A racing drone lands hard on gravel and tarmac. This foot sits under each motor and takes the knocks for the arm's tip. The datum is the motor axis at the arm's underside, with x outward.

- The arm is 5 mm thick. Outboard it narrows from about 22 mm wide at x 15 to a rounded point at x 35.
- The arm has a 9.5 mm hole on the axis. The foot must stay on by itself until the motor is fitted.
- Four motor screws, M3 × 10 with 7 mm washers, pass up through foot and arm. Their diagonal slots are 3.2 mm wide, with centres at 8 to 11.8 mm radius. They should enter the motor by 3 to 4 mm.
- The motor shaft's clip, 7 mm across, turns in the middle.
- The ground is 10 mm below. Hard parts of the frame hang 5.7 mm below the datum.
- The craft weighs 15 N on four feet.
- 200,000 a year.

The foot has to yield on stones and spring back, so it is TPU. At 200,000 a year it is injection moulded.

The toe reaches down the full 10 mm and keeps the frame's hard parts 4.3 mm off flat ground while the arms are straight. The heel is only 4.5 mm deep, which saves material. Both are hollowed from below, with walls that taper from 1.4 mm to about 1 mm at the toe's sole, and a thin rib crosses the toe.

The motor screws bear on a 1 mm deck. With a washer of 0.5 mm and the 5 mm arm, a 10 mm screw enters the motor by 3.5 mm.

A collar, 0.4 mm oversize for the arm's hole and 3 mm high, holds the foot until those screws clamp it. The arm's hole squeezes the collar by 0.4 mm and closes its bore by about as much. A 7.5 mm bore would close to 7.1 mm and leave only 0.05 mm around the shaft's 7 mm clip, which would rub. So the bore is 8 mm wide; pressed in, it is about 7.6 mm and clears the clip by 0.3 mm all round. Around the arm's point stands a fence 3.5 mm high. It clears the flanks by 0.2 mm and the point by about 1 mm.

The model, in CadQuery:

```python
"""Skid."""

import math
import cadquery as cq

SKID_H = 10
DRAFT, FINE_DRAFT = 1, 0.5  # degrees, on the moulded pieces: walls; ribs and faces that fit
FINE_LEAN = math.tan(math.radians(FINE_DRAFT))
LOBES = [(-11.5, 14.2, 4), (-6, 13.9, 5), (0, 10.3, 5), (6, 14, 5), (11, 14.2, 3)]
SHAFT_HOLE, MOTOR_SLOT_W = 9.5, 3.2
MOTOR_SLOT = (16 / 2, 11.8)
SHOE = [(-17, 8.3, 3), *LOBES[:2], (0, 12, 6), (6, 13.7, 6), (16, 14.6, 10), (26.6, 12.8, 27), (41, 0, 3.5)]
SKID_T, SKID_DRAFT = 4.5, 2
SOLE = [(-20, 0, 0), (-20, -SKID_T, 0), (0, -SKID_T, 3), (5.5, -SKID_H, 4), (42, -SKID_H, 0), (42, 0, 0)]  # seen from the side
RIM_START, RIM_H, RIM_LEAN = 17, 3.5, 5
RIM_INSIDE = [(14, 11.5, 0), (24.8, 9.9, 24), (36.8, 0, 1)]  # it clears the arm by 0.2 at the flanks and by 1 at the point
PLUG_H, PLUG_BORE, PLUG_LEAD, PLUG_GRIP = 3, 8, 0.4, 0.4  # a collar in the shaft hole holds the skid until the motor's screws clamp it; the shaft's clip turns in its bore, which closes by about 0.4 when the collar is pressed in
SKID_DECK, SKID_WALL, TOE_RIB_X, TOE_RIB_T = 1, 1.4, 15, 0.8


def to_front(corners):
    return [(x, -y, r) for x, y, r in corners]


def about_x(half):
    return half + to_front([c for c in reversed(half) if c[1]])


def profile(corners, plane="XY"):
    """A closed outline with rounded corners."""
    points = [cq.Vector(x, y, 0) for x, y, _ in corners]
    path = cq.Workplane(plane)
    for i, (_, _, r) in enumerate(corners):
        corner = points[i]
        back = (points[i - 1] - corner).normalized()
        ahead = (points[(i + 1) % len(points)] - corner).normalized()
        half_angle = back.getAngle(ahead) / 2
        reach = r / math.tan(half_angle)
        start, end = corner + back * reach, corner + ahead * reach
        path = path.lineTo(start.x, start.y) if i else path.moveTo(start.x, start.y)
        if r:
            middle = corner + (back + ahead).normalized() * (r / math.sin(half_angle) - r)
            path = path.threePointArc((middle.x, middle.y), (end.x, end.y))
    return path.close()


def motor_slots():
    inner, outer = MOTOR_SLOT
    return (
        cq.Workplane("XY")
        .polarArray((inner + outer) / 2, 45, 360, 4)
        .slot2D(outer - inner + MOTOR_SLOT_W, MOTOR_SLOT_W)
    )


width = 2 * max(y for _, y, _ in SHOE)

# the fence
rim_top = RIM_START + RIM_H * math.tan(math.radians(RIM_LEAN))
rim_zone = (
    cq.Workplane("XZ")
    .polyline([(RIM_START, 0), (50, 0), (50, RIM_H), (rim_top, RIM_H)])
    .close()
    .extrude(width, both=True)
)
fence = (
    profile(about_x(SHOE))
    .extrude(RIM_H, taper=SKID_DRAFT)
    .intersect(rim_zone)
    .cut(profile(about_x(RIM_INSIDE)).extrude(RIM_H, taper=-DRAFT))
)

# the shoe, hollowed, and cut to its sole
rib_foot = TOE_RIB_T / 2
rib_root = rib_foot + FINE_LEAN * SKID_H
toe_rib = (
    cq.Workplane("XZ")
    .polyline([
        (TOE_RIB_X - rib_root, -SKID_DECK),
        (TOE_RIB_X + rib_root, -SKID_DECK),
        (TOE_RIB_X + rib_foot, -SKID_DECK - SKID_H),
        (TOE_RIB_X - rib_foot, -SKID_DECK - SKID_H),
    ])
    .close()
    .extrude(width, both=True)
)
rooms = (
    profile(about_x(SHOE))
    .offset2D(-SKID_WALL)
    .extrude(-SKID_H, taper=-FINE_DRAFT)
    .translate((0, 0, -SKID_DECK))
    .cut(toe_rib)
)
shoe = (
    profile(about_x(SHOE))
    .extrude(-SKID_H, taper=SKID_DRAFT)
    .cut(rooms)
    .intersect(profile(SOLE, "XZ").extrude(width, both=True))
)

# the collar and the motor's holes
collar = (
    cq.Workplane("XY")
    .circle((SHAFT_HOLE + PLUG_GRIP) / 2)
    .extrude(PLUG_H)
    .faces(">Z")
    .edges()
    .chamfer(PLUG_LEAD)
)
bore = (
    cq.Workplane("XY")
    .workplane(offset=-SKID_DECK)
    .circle(PLUG_BORE / 2)
    .extrude(SKID_DECK + PLUG_H)
)
skid = (
    shoe.union(fence)
    .union(collar)
    .cut(bore)
    .cut(motor_slots().extrude(-SKID_DECK))
)

result = skid
```
